Four of these per product, 800,000 a year, fasten the rimless lenses of a clip-on to their metal carrier. Each passes from the front through a 1.3 mm hole in a 1.0 mm plastic lens and then through a 1.3 mm hole in a steel tab 0.6 mm thick and 2.9 mm wide, and is closed from behind. Flipping the lenses by hand takes up to 6 N mm, which a pair set 5 mm apart carries as a pull of about 1.2 N on each; the joint must have no play, must not crack the lens as it is closed, and is in full view and exposed to sweat.

The danger is the closing blow: a solid rivet swells along its whole length and can split the plastic. So this one is semi-tubular. The shank is solid through the 1.6 mm of lens and tab, and only the tail behind the steel is hollow, with a 0.8 mm bore. It rolls outwards to 2.0 mm across and bears on the tab, not on the lens.

Brass C260 is ductile enough to be cold headed and then rolled without splitting, and heading suits 800,000 a year. Black paint covers the visible head.

The head is 2.5 mm across, about twice the shank, and spreads the clamping over the lens. It is a smooth dome 0.9 mm high with a 0.2 mm rim. Before setting, the shank is 1.26 mm for an easy fit; setting fills the hole and takes out the play.

The part in FreeCAD (millimetres):

```python
"""Rivet. Head on z = 0, shank toward -z. Before it is set, the shank is a slip fit and ends in a plain tube of the same volume."""

import math

import FreeCAD as App
import Part
from FreeCAD import Vector

LENS_T = 1
HEAD_D, HEAD_H, HEAD_RIM = 2.5, 0.9, 0.2
RIVET_D, RIVET_BORE, ROLL_R = 1.3, 0.8, 0.3
SHAFT_D = 1.5
TAB_T = 0.4 * SHAFT_D

grip, bore = LENS_T + TAB_T, RIVET_BORE / 2
r = RIVET_D / 2
dome_h = HEAD_H - HEAD_RIM
dome_r = ((HEAD_D / 2) ** 2 + dome_h**2) / (2 * dome_h)
dome_a = math.asin(HEAD_D / 2 / dome_r) / 2

top = Vector(0, 0, HEAD_H)
dome_mid = Vector(dome_r * math.sin(dome_a), 0, HEAD_H - dome_r * (1 - math.cos(dome_a)))
rim = Vector(HEAD_D / 2, 0, HEAD_RIM)
roll_out = Vector(bore + 2 * ROLL_R, 0, -grip)
roll_mid = Vector(bore + ROLL_R, 0, -grip - ROLL_R)
roll_in = Vector(bore, 0, -grip)

dome = Part.Arc(top, dome_mid, rim).toShape()
side = Part.makePolygon([rim, Vector(HEAD_D / 2, 0, 0), Vector(r, 0, 0), Vector(r, 0, -grip), roll_out])
roll = Part.Arc(roll_out, roll_mid, roll_in).toShape()
end = Part.makePolygon([roll_in, Vector(0, 0, -grip), top])

profile = Part.Face(Part.Wire([dome] + side.Edges + [roll] + end.Edges))
result = profile.revolve(Vector(0, 0, 0), Vector(0, 0, 1), 360)
Part.show(result)
```
